A filter fan in a cabinet door needs its front grille, 50,000 a year. Measure from the cut-out's centre: x across, y up, z outward, door face at z = -1.

- Pass 75 m³/h with little loss; keep splashes out.
- Frame behind it: flange 240.6 x 247, front face z = 4; inner land z = 1 around a 204 square tray.
- Filter, 10 thick, on a floor at z = -14.5: press it about 1 mm, its edges included.
- The frame offers barbs, 5 wide, in sockets at x = ±104 to 109.2, 18 high, centred on y = 79 and -73, floor z = -22. Crests: x = ±106.3, z = -13.2 (upper) and -12.6 (lower). Behind the crests their backs slope at 45 degrees (upper) and 35 degrees (lower) to the pull.
- Comes off with a flat screwdriver, about 40 N at the bottom edge, often. Goes on one way up.
- Withstands a 100 N hand.
- Carries a label 36 x 11.8 x 0.3.
- Stays within 275 x 300 and z = 22; self-extinguishing, V-0.

Air must enter where splashes must not, so 18 slots have blades sloping down and outward at 45 degrees, with gaps of about 6 mm in most slots. Each blade rises almost to the nose of the next. The 3 degree shut-off between the mould's halves leaves about half a millimetre between blades open to a level view. The sill of the lowest slot stops short so that water can drain, and leaves about 1.6 mm.

Injection moulding in PC-ABS V0 gives blades, ribs and catches in one piece. Five ribs, 49 mm apart, tie the blades, reach z = -5.5 to press the filter 1 mm, and rest on the land under a hand's push. Notched ribs in the skirts locate on the flange with 0.2 mm of play.

Four hooks, 1.5 mm thick at their tips, bend 1.5 mm over the barbs; the shorter lower pair sees about 1.5% strain, which needs a cycling test. Their eyes lie behind the skirt, where slides can form them. A 7 mm notch takes the screwdriver, and two ribs stiffen the band above it. The label sits in a 0.4 mm recess.

The part in CadQuery (millimetres):

```python
"""Cover."""

import cadquery as cq
from math import cos, radians, sin, sqrt, tan

WALL = 2
DRAFT = 1
PLAY = 0.3
WIDTH, HEIGHT, DEPTH = 248, 268, 18
ARCH_R, ARCH_DRAFT = 900, 2  # top and bottom edges
CROWN_R, CROWN_Y = 3500, 106  # the front is deepest at the top and falls away toward the bottom
TOP_R, BOTTOM_R, SIDE_R, SIDE_LEAN = 20, 7, 4, 17
SIDE_LAND = 1.2  # the skirts' rear edge is square, for the gates
SLOTS, PITCH, FIRST_BLADE = 18, 12.3, -102
FIELD_W, FIELD_TOP, FIELD_BOTTOM = 227, 104.8, -110.5
SLOT_EDGES = [FIELD_BOTTOM, *[FIRST_BLADE + k * PITCH for k in range(SLOTS - 1)], FIELD_TOP]
NOSE_R, NOSE_CLIP, SILL_DEPTH = 4, 0.05, 5  # the front face clips each nose to a narrow flat
PAD_R, PAD_PROUD, PAD_DEPTH, PAD_DROP = 6, 0.8, 7.5, 2.5  # low swellings at both ends of the two lowest full slots
NOTCH_W, NOTCH_H = 7, 2.7
BADGE_W = 36
BADGE_H = 11.8
BADGE_Y = -118.7
RECESS = 0.4
RIBS, RIB_PITCH, STOPS, STOP_PITCH = 5, 49, 4, 52
COVER_WALL, BLADE_LAND, SHUT_OFF = 2.2, 1.2, 3
RIB_T, RIB_DRAFT, RIB_BITE, RIB_PLAY, RIB_END = 1.2, 0.5, 1, 0.2, 110
PRY_RIBS, PRY_RIB_Z = ((-125.2, 140), (-128.6, 60)), -0.4  # y and length of each, z of their rear edge; they stiffen the band over the notch
HOOK_X = 104.8
HOOK_W = 16
HOOK_T = 1.5
HOOK_TIP = -17.5
HOOKS_Y = (79, -73)  # unequal: the cover goes on one way up only
HOOKS_AT = [(side, y) for y in HOOKS_Y for side in (1, -1)]
EYE_W, EYE_L, EYE_Z = 7, 5.5, -14.5  # EYE_Z is the edge that holds
CABINET_Z = -1  # its outer face, with the frame's land pushed home on it
LAND_W = 230.6
LAND_TOP = CABINET_Z + WALL
REBATE_W = 5
REBATE_DEPTH = 3
FLANGE_W = LAND_W + 2 * REBATE_W
FLANGE_Z = CABINET_Z + REBATE_DEPTH
FLANGE_TOP = FLANGE_Z + WALL
TRAY = 204
TRAY_FALL = 5
MAT_T = 10
GRID_Z = -14.5


def slope(angle):
    return tan(radians(angle))


def crown(y):
    """How far the cover's front stands off the cabinet at height y."""
    return DEPTH - CROWN_R + sqrt(CROWN_R**2 - (y - CROWN_Y) ** 2)


def at_hooks(feature):
    """feature(y) of the right side at the height of each hook, with its mirror image."""
    right = [feature(y) for y in HOOKS_Y]
    return right + [one.mirror("YZ", (0, 0, 0)) for one in right]


def flared(width, length, depth, draft):
    """A block with sharp corners that stands on the origin and widens as it rises."""
    spread = 2 * depth * slope(draft)
    return (
        cq.Workplane("XY")
        .rect(width, length)
        .workplane(offset=depth)
        .rect(width + spread, length + spread)
        .loft()
    )


def in_front_of(z):
    """All the room in front of the level z."""
    return cq.Workplane("XY", origin=(0, 0, z)).box(2 * WIDTH, 2 * HEIGHT, 2 * DEPTH, centered=(True, True, False))


def under_crown(inset):
    return (
        cq.Workplane("YZ", origin=(-WIDTH, CROWN_Y, DEPTH - CROWN_R))
        .circle(CROWN_R - inset)
        .extrude(2 * WIDTH)
    )


def cover_body(inset):
    """The cover as a solid cushion; with an inset, the room inside it."""
    spare = 6
    arch = ARCH_R - inset + spare * slope(ARCH_DRAFT)
    half = WIDTH / 2 + spare
    middle = HEIGHT / 2 - ARCH_R + arch
    corner = HEIGHT / 2 - ARCH_R + sqrt(arch**2 - half**2)
    body = (
        cq.Workplane("XY", origin=(0, 0, -spare))
        .moveTo(half, -corner)
        .lineTo(half, corner)
        .threePointArc((0, middle), (-half, corner))
        .lineTo(-half, -corner)
        .threePointArc((0, -middle), (half, -corner))
        .close()
        .extrude(DEPTH + 2 * spare, taper=ARCH_DRAFT)
        .intersect(under_crown(inset))
    )
    for end, radius in ((">Y", TOP_R), ("<Y", BOTTOM_R)):
        body = body.faces(">Z").edges(end).fillet(radius - inset)
    foot = WIDTH / 2 + (spare + SIDE_LAND) * slope(SIDE_LEAN) - inset
    head = foot - 2 * DEPTH * slope(SIDE_LEAN)
    sides = (
        cq.Workplane("XZ", origin=(0, HEIGHT, 0))
        .polyline([(-foot, -spare), (foot, -spare), (head, 2 * DEPTH - spare), (-head, 2 * DEPTH - spare)])
        .close()
        .extrude(2 * HEIGHT)
    )
    return (
        body.intersect(sides)
        .faces("<X or >X")
        .edges("not <Z")
        .fillet(SIDE_R - inset)
        .intersect(in_front_of(-inset))
    )


def roof(y, z):
    """A point on the drafted top of the slot whose upper edge is at y."""
    return y - (crown(y) - z) * slope(SHUT_OFF), z


def nose(low, skin, angle):
    """The point where the round nose of the slot whose lower edge is at low has turned by angle."""
    y, z = roof(low, crown(low) + NOSE_CLIP - skin)
    radius = NOSE_R - skin
    return y + radius * sin(radians(angle)), z - radius * (1 - cos(radians(angle)))


def louvres(skin):
    """The scoops of the slots: round nose, 45 degree blade, 45 degree ends. With a skin, the plastic behind them too."""
    outline = cq.Workplane("YZ", origin=(-WIDTH / 2, 0, 0)).moveTo(*roof(FIELD_BOTTOM, crown(FIELD_BOTTOM) + 1 - skin))
    for low, high in zip(SLOT_EDGES, SLOT_EDGES[1:]):
        blade = sum(nose(low, skin, 45))  # y + z along the blade
        deepest = (blade - roof(high, 0)[0]) / (1 + slope(SHUT_OFF))
        end = crown(low) - SILL_DEPTH if low == FIELD_BOTTOM else deepest
        if skin:  # a land on the blade's rear edge
            land = max(end - BLADE_LAND, deepest + BLADE_LAND)
            tip = [(blade - land, land), roof(high, land)]
        elif low == FIELD_BOTTOM:  # the sill stops short of the lowest blade, and water drains behind it
            drain = BLADE_LAND + PLAY
            tip = [(blade - end, end), (blade - end + drain * slope(SHUT_OFF), end - drain), roof(high, end - drain)]
        else:
            tip = [roof(high, end)]
        outline = outline.lineTo(*nose(low, skin, 0)).threePointArc(nose(low, skin, 22.5), nose(low, skin, 45))
        for point in tip:
            outline = outline.lineTo(*point)
    for y in reversed(SLOT_EDGES[1:]):
        outline = outline.lineTo(*roof(y, crown(y) + 1 - skin))

    half = FIELD_W / 2 + WALL + sqrt(2) * skin
    field = (
        cq.Workplane("XZ", origin=(0, CROWN_Y, 0))
        .polyline([(-half, DEPTH + WALL), (half, DEPTH + WALL), (half - DEPTH, WALL), (DEPTH - half, WALL)])
        .close()
        .revolve(5, (0, DEPTH - CROWN_R), (1, DEPTH - CROWN_R))
    )
    scoops = outline.close().extrude(WIDTH).intersect(field)

    sunk = (PAD_R - PAD_PROUD) / sqrt(2)
    for side in (1, -1):
        for y in SLOT_EDGES[2:4]:
            centre = (side * (FIELD_W / 2 - PAD_DEPTH + sunk), y - PAD_DROP, crown(y) - PAD_DEPTH - sunk)
            pad = cq.Workplane(cq.Plane(origin=centre, xDir=(0, 0, -1), normal=(0, -1, 0))).sphere(PAD_R - skin)
            scoops = scoops.cut(pad)
    if skin:  # the lowest blades clear the frame's land
        scoops = scoops.intersect(in_front_of(LAND_TOP + RIB_PLAY))
    return scoops


def pry_notch():
    depth = crown(-HEIGHT / 2)
    spread = 2 * depth * slope(DRAFT)
    return flared(NOTCH_W - spread, 2 * NOTCH_H - spread, depth, DRAFT).translate((0, -HEIGHT / 2, 0))


def hook_eye(y, reach=2 * WALL):
    """It lies behind the skirt, where a slide can form it."""
    spread = reach * slope(DRAFT)
    near = cq.Sketch().rect(EYE_W, EYE_L).vertices().fillet(0.5)
    far = cq.Sketch().rect(EYE_W + 2 * spread, EYE_L + 2 * spread).vertices().fillet(0.5 + spread)
    return (
        cq.Workplane("YZ", origin=(HOOK_X - PLAY, y, EYE_Z + EYE_L / 2))
        .placeSketch(near, far.moved(cq.Location(cq.Vector(0, 0, reach))))
        .loft()
    )


def badge_seat():
    return cq.Plane(origin=(0, BADGE_Y, crown(BADGE_Y) - RECESS), xDir=(1, 0, 0), normal=(0, BADGE_Y - CROWN_Y, CROWN_R))


tips = GRID_Z + MAT_T - RIB_BITE
# the upright ones tie the blades, press the mat and its rim, centre the cover in the tray and stop it on the land
ribs = cq.Workplane("XY")
for z, length in ((tips, TRAY - 2 * ((LAND_TOP - tips) * slope(TRAY_FALL) + RIB_PLAY)), (LAND_TOP, 2 * RIB_END)):
    rib = flared(RIB_T + 2 * (z - tips) * slope(RIB_DRAFT), length, DEPTH - z, RIB_DRAFT).val()
    ribs = ribs.union(
        cq.Workplane("XY", origin=(0, 0, z))
        .rarray(RIB_PITCH, 1, RIBS, 1)
        .eachpoint(lambda loc: rib.moved(loc))
    )
for y, length in PRY_RIBS:
    ribs = ribs.union(flared(length, RIB_T, DEPTH, RIB_DRAFT).translate((0, y, PRY_RIB_Z)))
hook = flared(HOOK_T, HOOK_W, DEPTH - HOOK_TIP, RIB_DRAFT).edges("|X and <Z").chamfer(WALL).val()
ribs = ribs.union(
    cq.Workplane("XY", origin=(0, 0, HOOK_TIP))
    .pushPoints([(side * (HOOK_X + HOOK_T / 2), y) for side, y in HOOKS_AT])
    .eachpoint(lambda loc: hook.moved(loc))
)
for eye in at_hooks(hook_eye):
    ribs = ribs.cut(eye)
ribs = ribs.intersect(under_crown(COVER_WALL - PLAY))

# notched ribs in the leaning skirts bear square on the flange's edge and face
stops = cq.Workplane("XY")
for z, x in ((0, FLANGE_W / 2 + RIB_PLAY), (FLANGE_TOP, FLANGE_W / 2 - WALL)):
    stop = flared(WIDTH / 2 - x, RIB_T + 2 * z * slope(RIB_DRAFT), DEPTH - z, RIB_DRAFT).val()
    stops = stops.union(
        cq.Workplane("XY", origin=(0, 0, z))
        .rarray(x + WIDTH / 2, STOP_PITCH, 2, STOPS)
        .eachpoint(lambda loc: stop.moved(loc))
    )
stops = stops.edges("|Y and <Z").chamfer(RIB_T).intersect(cover_body(COVER_WALL / 2))

badge = flared(BADGE_W + PLAY, BADGE_H + PLAY, WALL, 10).val().moved(badge_seat().location)
cover = (
    cover_body(0)
    .intersect(cq.Workplane("XY").box(WIDTH, 2 * HEIGHT, 4 * DEPTH))
    .cut(cover_body(COVER_WALL))
    .union(stops)
    .union(louvres(WALL))
    .union(ribs)
    .cut(louvres(0))
    .cut(pry_notch())
    .cut(badge)
)

result = cover
```
